A load platform rises 60 mm on cranks, and four upright rods under it keep it from moving sideways. Heights are measured down from the platform's underside, in its lowest position.

- Platform: 12 mm steel, with a 14.5 mm hole for each rod's M12 screw.
- Guide: bought block with a dry-running 25 mm bore, from 12 to 79 mm down, with a 1 mm chamfer at each mouth. Its liner is self-aligning. It stays put while the platform rises.
- The rod must fill the whole bore at both ends of the stroke.
- The guides are not exactly placed, so each rod must be able to shift about 1 mm before it is tightened.
- Side load up to 1 kN a rod.
- Dusty indoor air; 1,200 a year.

At the top of the stroke the guide's lower end is 139 mm below the platform, so the rod is 140 mm long. Its full diameter reaches 140 − 1.5 = 138.5 mm down, and the bore's straight part ends at 139 − 1 = 138 mm, so the bore is still filled. It is ground to 24.95 mm for the 25 mm bore.

The guide's liner rocks and takes no bending, so the rod is a cantilever from the platform, loaded at the guide's middle. Raised, that is 105.5 mm down. The rod is bent most just under its collar, 6 mm down, where the M12 hole leaves 1,443 mm³. The side load then gives 1 kN × 99.5 mm / 1,443 mm³ = 69 MPa. Even trebled by the sharp corner there, that is 207 MPa, against a yield of at least 650 MPa for quenched and tempered 42CrMo4, so wear decides the material and not strength. 42CrMo4 is turned, induction-hardened from 10 mm down to the lower end, and ground. The hardening starts there because the lowered guide begins 12 mm down; a case 1.5 mm deep leaves the thread soft, as the wall round it is 6.5 mm.

The top has a 40 × 6 mm collar. It spreads the screw's grip round the 14.5 mm hole, in which the M12 screw can shift 1.25 mm each way until it is tightened. Lowered, it stays 6 mm above the guide. The M12 thread is 20 mm deep, and a 1.5 mm chamfer at the lower end helps the rod into the guide's liner.

CAD program (OpenSCAD, mm):

```openscad
// Guide rod. Its collar's face is at z = 0. It floats in an oversize hole of the lift plate, and its screw is tightened last, with the lift lowered.

$fn = 96;

PITCH = 1.75;  // M12
PLAY = 0.05;
LEAD_IN = 0.5;
GUIDE_D = 25;
GUIDE_LENGTH = 140;
COLLAR = [40, 6];
GUIDE_ROD_D = GUIDE_D - PLAY;
GUIDE_THREAD = 20;
END_CHAMFER = 1.5;
eps = 0.01;

function drill_depth(depth) = depth + 3 * PITCH;

// A blind thread going down from z = 0, with its core hole and the drill's point.
module tapped(d, depth) {
    core = (d - PITCH) / 2;
    end = drill_depth(depth);
    rotate_extrude()
        polygon([
            [0, eps],
            [d / 2, eps],
            [d / 2, -depth],
            [core, -depth],
            [core, -end],
            [0, -end - core * tan(20)]
        ]);
}

module rod() {
    r = GUIDE_ROD_D / 2;
    collar = COLLAR[0] / 2;
    under = -COLLAR[1];
    rotate_extrude()
        polygon([
            [0, 0],
            [collar - LEAD_IN, 0],
            [collar, -LEAD_IN],
            [collar, under],
            [r, under],
            [r, -GUIDE_LENGTH + END_CHAMFER],
            [r - END_CHAMFER, -GUIDE_LENGTH],
            [0, -GUIDE_LENGTH]
        ]);
}

difference() {
    rod();
    tapped(12, GUIDE_THREAD);
}
```
